- Half of a toy's drive housing. The other half carries the same parts with y reversed.
- Datum: joint plane z = 0, output axis x = y = 0; mm.
- Motor A: axis (0, 16.8), front face at z = 11.5, nose 6.15 across.
- Motor B: axis (0, −16.8), rear face at z = 13.5, tail 9.9 across.
- Both: 20.1 along x, 15.1 along y, 25 long.
- Steel gear pins, 1.5 × 12: (0, 0) from z = 8.3, held here only; (3.23, 8.4) from z = 12, its far end held by a cover.
- The lowest gears need thrust faces at z = 15.0 and 13.2 on those pins.
- Cover: 2.2 mm tapping screws at (±9.1, ±22.1), seat at z = 20.1.
- Lead grommets: 3.5 × 2.6 openings in the rear wall, at y = ±7.4 on the joint.
- Shafts cross at y = ±32.
- Load: 14 N on a pin.
- 200,000 a year.

Since the halves differ only by a turn, one shape can serve as both and needs one mould. ABS takes tapping screws and a light press on the pins.

The box is 26 × 52 mm, with 1.4 mm walls. Its floor is stepped, because the motors lie side by side and point opposite ways. At z = 11.5 it stops motor A and holds the nose in a 6.25 mm bore. At 13.8 it leaves motor B 0.3 mm of end play and holds the tail in a 10 mm bore. The gears run on the floor's other side.

The middle pin is held at one end only, so it sits 6.7 mm deep. The other needs just 1.2 mm. Both have 0.02 mm of press.

Two posts with clearance holes and two with pilot holes are placed so that each meets its opposite when the halves face each other. Four corner posts carry the cover. Most inner floor edges have a 0.75 mm fillet.

The model, in CadQuery:

```python
"""Motor shell. Half of the motor room, with the floor of a gear room on it. The floor carries this side's motor by its nose and the other by its tail."""

from math import radians, sqrt, tan
import cadquery as cq

LEAD_IN = 0.3
INSIDE_FILLET = 0.75  # half a wall, where the walls of a housing meet its floor
INSIDE_CORNER = 1  # where they meet each other
SEAT = 2.8  # the straight part of a hole
DRAFT = 1
FINE_DRAFT = 0.6
FLOAT = 0.2  # end float at each running face
DRIVE_DEPTH = 26
DRIVE_HEIGHT = 52
DRIVE_WALL = 1.4
SEAM = 15.5
SEAM_GROOVE = 0.25  # each shell's half of the groove along the middle seam
SHELL_PAD = (15, 14.5, 1.3)  # along x, along z, high: on the wall at -y, and so on opposite sides of the two halves
NOTCH = (6.3, 19.3, 21.5)  # inner corner of the cover's screw recesses
COVER_SCREWS = (9.1, 22.1)
SHELL_SCREWS = (7.5, 3)
SHELL_SPIGOT = 2
LEAD_NOTCH = (7.4, 2.6, 1.75)  # off the middle, wide, deep
MOTOR_OFFSET = 16.8
MOTOR_FACE = 11.5
FLOOR_STEP = 6.8
MOTOR_LENGTH = 25
MOTOR_NOSE = (6.15, 1.7)
MOTOR_TAIL = (9.9, 2.3)
MOTOR_FLOAT = 0.3
FINE_MODULE = 0.5
FINE_WHEEL = 26
FINE_PINION = 10
LAYER = 1.8
FIRST_LAYER = 13.5
GEAR_COLLAR = (3.2, 0.2)  # each gear runs on this plain collar, inside the teeth of the pinion below
GEAR_FLOAT = 0.1
GEAR_PIN = (1.5, 12)  # ISO 2338, shut in at both ends, and so bought to a close length
IDLE_PIN_START = 12
PIN_PRESS = 0.02
PIN_FLOOR = 0.8
THRUST_BOSS = 3.6
OUTPUT_WEB = 1.2
STAGE_CENTRES = FINE_MODULE * (FINE_WHEEL + FINE_PINION) / 2
IDLE_PIN = (sqrt(STAGE_CENTRES**2 - (MOTOR_OFFSET / 2) ** 2), MOTOR_OFFSET / 2)
LAST_LAYER = FIRST_LAYER + 3 * LAYER
HUB_START = LAST_LAYER + OUTPUT_WEB + 2 * FLOAT
MIDDLE_PIN_START = HUB_START - FLOAT - GEAR_PIN[1]  # the hub's closed floor shuts this pin in, with or without a drive shaft
GEAR_FLOOR = MOTOR_FACE + DRIVE_WALL
TAIL_FLOOR = SEAM - 0.5
SCREW_PILOT = 1.75  # in ABS
SCREW_CLEAR = 2.4
SCREW_BOSS = 4.4
SHORT_SCREW = 6.5
LONG_SCREW = 16


def four(x, y):
    return [(sx * x, sy * y) for sx in (-1, 1) for sy in (-1, 1)]


def room(width, start, end, floor):
    """A drafted pocket from z = 0 to z = floor, with a fillet round its floor."""
    outline = cq.Sketch().rect(width, end - start).vertices().fillet(INSIDE_CORNER)
    return (
        cq.Workplane("XY", origin=(0, (start + end) / 2, 0))
        .placeSketch(outline)
        .extrude(floor, taper=FINE_DRAFT)
        .faces(">Z")
        .edges()
        .fillet(INSIDE_FILLET)
    )


def post(diameter, root, tip, places, angle=DRAFT):
    """Drafted round posts, or the cores of holes, from z = root to z = tip, where they have that diameter."""
    height = abs(tip - root)
    cone = cq.Solid.makeCone(
        diameter / 2 + height * tan(radians(angle)),
        diameter / 2,
        height,
        cq.Vector(0, 0, root),
        cq.Vector(0, 0, 1 if tip > root else -1),
    )
    return cq.Workplane("XY").pushPoints(places).eachpoint(lambda loc: cone.moved(loc))


def bore(diameter, mouth, end, places, seat=SEAT):
    """Holes from z = mouth to z = end: a lead-in and a straight seat, with draft beyond the seat."""
    r, lead, depth = diameter / 2, min(LEAD_IN, diameter / 8), abs(end - mouth)
    if depth > seat:
        wall = [(r, lead), (r, seat), (r - (depth - seat) * tan(radians(DRAFT)), depth)]
    else:
        wall = [(r, lead), (r, depth)]
    core = (
        cq.Workplane("XZ")
        .polyline([(0, 0), (r + lead, 0), *wall, (0, depth)])
        .close()
        .revolve(360, (0, 0, 0), (0, 1, 0))
    )
    if end < mouth:
        core = core.rotate((0, 0, 0), (1, 0, 0), 180)
    core = core.translate((0, 0, mouth)).val()
    return cq.Workplane("XY").pushPoints(places).eachpoint(lambda loc: core.moved(loc))


SCREW_POSTS = [(-SHELL_SCREWS[0], SHELL_SCREWS[1]), (SHELL_SCREWS[0], -SHELL_SCREWS[1])]
PILOT_POSTS = [(x, -y) for x, y in SCREW_POSTS]
MOTOR_END = MOTOR_LENGTH - MOTOR_FACE + MOTOR_FLOAT
COVER_SEAT = NOTCH[2] - DRIVE_WALL
THRUST_SEAT = FIRST_LAYER - GEAR_COLLAR[1] - GEAR_FLOAT

wide, high = DRIVE_DEPTH - 2 * DRIVE_WALL, DRIVE_HEIGHT - 2 * DRIVE_WALL
shallow = high / 2 + FLOOR_STEP - DRIVE_WALL

shell = (
    cq.Workplane("XY")
    .rect(DRIVE_DEPTH, DRIVE_HEIGHT)
    .extrude(SEAM, taper=FINE_DRAFT)
    .faces(">Z")
    .edges()
    .chamfer(0.2)
)
groove = (
    cq.Workplane("XY")
    .rect(DRIVE_DEPTH + 1, DRIVE_HEIGHT + 1)
    .rect(DRIVE_DEPTH - 2 * SEAM_GROOVE, DRIVE_HEIGHT - 2 * SEAM_GROOVE)
    .extrude(SEAM_GROOVE)
)
pad = (
    cq.Workplane("XY", origin=(0, -DRIVE_HEIGHT / 2, 0))
    .rect(SHELL_PAD[0], 2 * SHELL_PAD[2])
    .extrude(SHELL_PAD[1], taper=FINE_DRAFT)
)
shell = shell.cut(groove).union(pad)

# motor room
shell = (
    shell.cut(room(wide, -high / 2, high / 2, MOTOR_FACE))
    .cut(room(wide, -high / 2, -FLOOR_STEP, MOTOR_END))
    .cut(room(SHELL_PAD[0] - 2 * DRIVE_WALL, -(high + SHELL_PAD[2]) / 2, -MOTOR_OFFSET, MOTOR_END))
)

# gear room, with solid corners for the cover's screws
corners = (
    cq.Workplane("XY")
    .pushPoints(four(COVER_SCREWS[0] + SCREW_BOSS / 2, COVER_SCREWS[1] + SCREW_BOSS / 2))
    .rect(2 * SCREW_BOSS + 0.6, 2 * SCREW_BOSS + 0.6)
    .extrude(SEAM)
    .edges("|Z")
    .fillet(SCREW_BOSS / 2)
)
for floor, length in ((TAIL_FLOOR, high), (GEAR_FLOOR, shallow)):
    pocket = (
        cq.Workplane("XY", origin=(0, (high - length) / 2, floor))
        .rect(wide - 0.4, length - 0.4)
        .extrude(SEAM - floor)
        .cut(corners)
    )
    shell = shell.cut(pocket)
# all but the step, where a screw's head bears
gear_floor = cq.selectors.BoxSelector((-wide, 0, GEAR_FLOOR - 0.01), (wide, high, GEAR_FLOOR + 0.01))
shell = shell.edges(gear_floor).fillet(INSIDE_FILLET)
shell = shell.union(post(SCREW_BOSS, SEAM, COVER_SEAT, four(*COVER_SCREWS))).cut(
    bore(SCREW_PILOT, COVER_SEAT, NOTCH[2] - SHORT_SCREW - 0.5, four(*COVER_SCREWS))
)

# posts that join the two shells
shell = (
    shell.union(post(SCREW_BOSS + 0.1, MOTOR_FACE, SHELL_SPIGOT, SCREW_POSTS))
    .cut(post(SCREW_CLEAR, GEAR_FLOOR, SHELL_SPIGOT, SCREW_POSTS))
    .union(post(SCREW_BOSS, MOTOR_FACE, -SHELL_SPIGOT, PILOT_POSTS))
    .cut(bore(SCREW_PILOT, -SHELL_SPIGOT, LONG_SCREW - GEAR_FLOOR + 2, PILOT_POSTS))
    .cut(post(SCREW_CLEAR - 0.4, GEAR_FLOOR, LONG_SCREW - GEAR_FLOOR + 3.2, PILOT_POSTS))
)

# seats of gear pins and motors
shell = (
    shell.union(post(THRUST_BOSS, GEAR_FLOOR, THRUST_SEAT, [IDLE_PIN]))
    .union(post(THRUST_BOSS, GEAR_FLOOR, THRUST_SEAT + LAYER, [(0, 0)]))
    .union(post(THRUST_BOSS, MOTOR_FACE, MIDDLE_PIN_START - PIN_FLOOR, [(0, 0)]))
    .cut(bore(GEAR_PIN[0] - PIN_PRESS, THRUST_SEAT, IDLE_PIN_START, [IDLE_PIN]))
    .cut(bore(GEAR_PIN[0] - PIN_PRESS, THRUST_SEAT + LAYER, MIDDLE_PIN_START, [(0, 0)], seat=GEAR_PIN[1]))
    .cut(bore(MOTOR_NOSE[0] + 0.1, MOTOR_FACE, GEAR_FLOOR, [(0, MOTOR_OFFSET)]))
    .cut(bore(MOTOR_TAIL[0] + 0.1, MOTOR_END, SEAM, [(0, -MOTOR_OFFSET)]))
)

# ways out for the leads
leads = (
    cq.Workplane("XY")
    .pushPoints([(DRIVE_DEPTH / 2, side * LEAD_NOTCH[0]) for side in (-1, 1)])
    .box(2 * DRIVE_WALL + 1, LEAD_NOTCH[1], 2 * LEAD_NOTCH[2])
)
result = shell.cut(leads)
```
